Design the foremost cross frame in the pod of a 7 m drone, 40 a year. It stiffens a 2.2 mm formed ABS hull that is about 430 mm wide here and widens toward the rear. Heights count from the top of the cargo floor, which is 6 mm thick, 236 mm wide and butts against the frame's rear face. The hull's inside reaches down to about -49 mm, and a bonded strip 44 mm wide and 1.2 mm thick lies along its keel. The hull ends at about +137 mm; above that a removable 1.5 mm canopy carries on its outer shape. On the centre line the canopy's hook, 6 mm wide, slides 8 mm aft under an edge at +141 mm and pulls up with about 120 N. Leads pass through at +135 mm, 42 mm either side of centre, and near +104 mm, 122 mm to the left.

A flat frame with a curved outline suits laser-cut birch plywood: it needs no tool, it is light, and epoxy holds it well. I take 6 mm.

One slot, 320 × 110 mm, lets all the leads through. Its upper edge is also the edge for the hook, at +141 mm. The lintel above it is 30 mm deep. Even as a simply supported beam over 320 mm, 120 N gives 9.6 N m on a section modulus of 900 mm³, about 11 MPa, which birch plywood carries easily.

The slot's lower edge lies 31 mm above the floor, so the floor butts against solid wood. A notch 44.6 mm wide clears the keel strip.

The hull widens aft, but a laser cuts square edges. I cut the outline to the hull at the front face, so that edge bears, and adhesive paste fills the wedge behind it. All but the glue lines is varnished.

CAD program (CadQuery, mm):

```python
"""Nose frame. Its front edge bears on the tapering hull, and paste fills the wedge behind it.
Drawn upright: X to the right, Y up from the ground, Z forward from the rear face. The top of the cargo floor lies at Y = 526."""

import math
import cadquery as cq

BOND, SLIP = 0.1, 0.3  # a glue line; the play on each side of the keel strip
NOSE_Y, POD_END = -1390, 1105
POD_ROWS = (
    (NOSE_Y, 0, 645, 645, 645, 0.55, 0.9), (-1375, 38, 644, 618, 674, 0.55, 0.9), (-1310, 101, 641, 568, 718, 0.57, 0.9),
    (-1180, 181, 642, 506, 781, 0.62, 0.9), (-1015, 240, 646, 457, 846, 0.68, 0.9), (-820, 266, 651, 433, 904, 0.75, 0.9),
    (-620, 272, 655, 429, 936, 0.81, 0.9), (-470, 272, 659, 430, 942, 0.86, 0.9), (-320, 269, 662, 433, 936, 0.91, 0.89), (-150, 266, 665, 439, 918, 0.97, 0.89),
    (10, 261, 668, 444, 896, 1, 0.89), (200, 252, 672, 450, 868, 1, 0.86), (450, 237, 679, 459, 880, 1, 0.76),
    (645, 221, 685, 467, 900, 1, 0.68), (850, 190, 685, 478, 900, 1, 0.68), (POD_END, 132, 685, 498, 900, 1, 0.68))
BILGE, DEADRISE = 0.87, 0.06  # the belly's corner, and its rise, as parts of the half width
HULL_WALL = 2.2
KEEL_STRIP = (44, 1.2)
KEEL_BOND = 0.2
NOSE_FRAME_Y = -1090
FRAME_T = 6
NOSE_WINDOW, NOSE_LINTEL = (320, 110, 612), 30  # width, height, centre; the lintel over it stands up into the canopy


def blend(rows, at, scale=lambda v: v):
    """The row at that station, on curves that pass through the given rows and never overshoot them."""
    knots, s = [scale(r[0]) for r in rows], scale(at)
    rates = [[(v - u) / (t1 - t0) for u, v in zip(a[1:], b[1:])] for a, b, t0, t1 in zip(rows, rows[1:], knots, knots[1:])]
    slopes = [rates[0], *([2 * p * q / (p + q) if p * q > 0 else 0 for p, q in zip(a, b)] for a, b in zip(rates, rates[1:])), rates[-1]]
    k = min(max(sum(t <= s for t in knots) - 1, 0), len(rows) - 2)
    h = knots[k + 1] - knots[k]
    t = (s - knots[k]) / h
    return [(1 + 2 * t) * (1 - t) ** 2 * a + t * (1 - t) ** 2 * h * p + t * t * (3 - 2 * t) * b + t * t * (t - 1) * h * q for a, b, p, q in zip(rows[k][1:], rows[k + 1][1:], slopes[k], slopes[k + 1])]


def spaced(a, b, count):
    return [a + (b - a) * k / (count - 1) for k in range(count)]


def curve(points):
    return cq.Edge.makeSpline(points, parameters=[float(k) for k in range(len(points))])


def lines(*points):
    return [cq.Edge.makeLine(a, b) for a, b in zip(points, points[1:])]


def pod_row(y):
    return blend(POD_ROWS, y, lambda v: math.sqrt(max(v - NOSE_Y, 0)))


def pod_point(y, up, t):
    """On the pod's skin, from the chine (t = 0) to the crown or the keel (t = 1)."""
    half, chine, keel, crown, full, shoulder = pod_row(y)
    if up:
        corner, end = cq.Vector(shoulder * half, y, crown), cq.Vector(0, y, crown)
    else:
        corner, end, full = cq.Vector(BILGE * half, y, keel + DEADRISE * half), cq.Vector(0, y, keel), min(full + 0.15, 1)
    start = cq.Vector(half, y, chine)
    return (
        start * (1 - t) ** 3
        + (start + (corner - start) * full) * (3 * t * (1 - t) ** 2)
        + (end + (corner - end) * full) * (3 * t * t * (1 - t))
        + end * t ** 3
    )


def pod_normal(y, up, t):
    round_it = pod_point(y, up, t + 1e-3) - pod_point(y, up, t - 1e-3)
    return (pod_point(y + 0.05, up, t) - pod_point(y - 0.05, up, t)).cross(round_it).normalized() * (1 if up else -1)


def pod_side(y, up, inset=0.0):
    points = []
    for t in spaced(0, 1, 11):
        point = pod_point(y, up, t)
        outward = (point - cq.Vector(0, y, pod_row(y)[1])).normalized()
        points.append(point - outward * (inset / pod_normal(y, up or t == 0, t).dot(outward)))
    return points


def pod_stations(inset, last):
    return [NOSE_Y + 0.3 + inset + (last - NOSE_Y - 0.3 - inset) * f ** 1.8 for f in spaced(0, 1, 24)]


def hull_body(inset, skirt, past):
    """The right half of the pod; a skirt carries it past the centre plane."""
    wires = []
    for y in pod_stations(inset, POD_END + past):
        upper, lower, back = pod_side(y, True, inset), pod_side(y, False, inset), cq.Vector(-skirt, 0, 0)
        flare = cq.Vector(0, 0, skirt * DEADRISE)
        closing = lines(upper[-1], upper[-1] + back + flare, lower[-1] + back - flare, lower[-1])
        wires.append(cq.Wire.assembleEdges([curve(upper), *closing, curve(lower[::-1])]))
    return cq.Solid.makeLoft(wires)


def height_at(side, x):
    a, b = next((a, b) for a, b in zip(side, side[1:]) if b.x >= x)
    return a.y + (b.y - a.y) * (x - a.x) / (b.x - a.x)


KEEL_INSIDE = HULL_WALL + KEEL_BOND + KEEL_STRIP[1]


def across(body, y):
    """A body's section at that station."""
    return body.intersect(cq.Face.makePlane(4000, 4000, (0, y, 0), (0, 1, 0)))


def pod_section(y, gap=BOND):
    """The outline of the room in the hull at that station, drawn in (x, z)."""
    half = across(hull_body(HULL_WALL + gap, 12, 30), y)
    sides = []
    for edge in sorted((e for e in half.Edges() if e.Center().x > 1), key=lambda e: e.Center().z):
        side = [cq.Vector(p.x, p.z, 0) for p in edge.positions(spaced(0, 1, 15))]
        side = side if side[0].x < 1 else side[::-1]
        sides.append([cq.Vector(0, side[0].y, 0), *side[1:]])  # from the centre plane to the chine
    lower, upper = sides
    upper = [*upper[:-1], lower[-1]]

    def other(side):
        return [cq.Vector(-p.x, p.y, 0) for p in side]

    return cq.Wire.assembleEdges([curve(upper[::-1] + other(upper)[1:]), curve(other(lower)[::-1]), curve(lower)])


def keel_way(y, thick):
    """A frame's notch for the keel strip."""
    half = KEEL_STRIP[0] / 2 + SLIP
    sides = []
    for at in (y, y + thick):
        side = curve(pod_side(at, False, KEEL_INSIDE + BOND))
        sides.append([cq.Vector(p.x, p.z, 0) for p in side.positions(spaced(1, 0.5, 200))])
    middle, edge = (max(height_at(side, x) for side in sides) for x in (0, half))
    return (
        cq.Workplane("XY")
        .polyline([(-half, middle - 20), (half, middle - 20), (half, edge), (0, middle), (-half, edge)])
        .close()
        .extrude(thick)
    )


room, keel = pod_section(NOSE_FRAME_Y, 0.0), keel_way(NOSE_FRAME_Y, FRAME_T)
above = (
    cq.Workplane("XY", origin=(0, NOSE_WINDOW[2] + NOSE_WINDOW[1] / 2 + NOSE_LINTEL, 0))
    .box(600, 400, FRAME_T, centered=(True, False, False))
)
window = cq.Workplane("XY", origin=(0, NOSE_WINDOW[2], 0)).slot2D(*NOSE_WINDOW[:2]).extrude(FRAME_T)

result = (
    cq.Workplane("XY")
    .add(room)
    .toPending()
    .extrude(FRAME_T)
    .cut(above)
    .cut(window)
    .cut(keel)
)
```
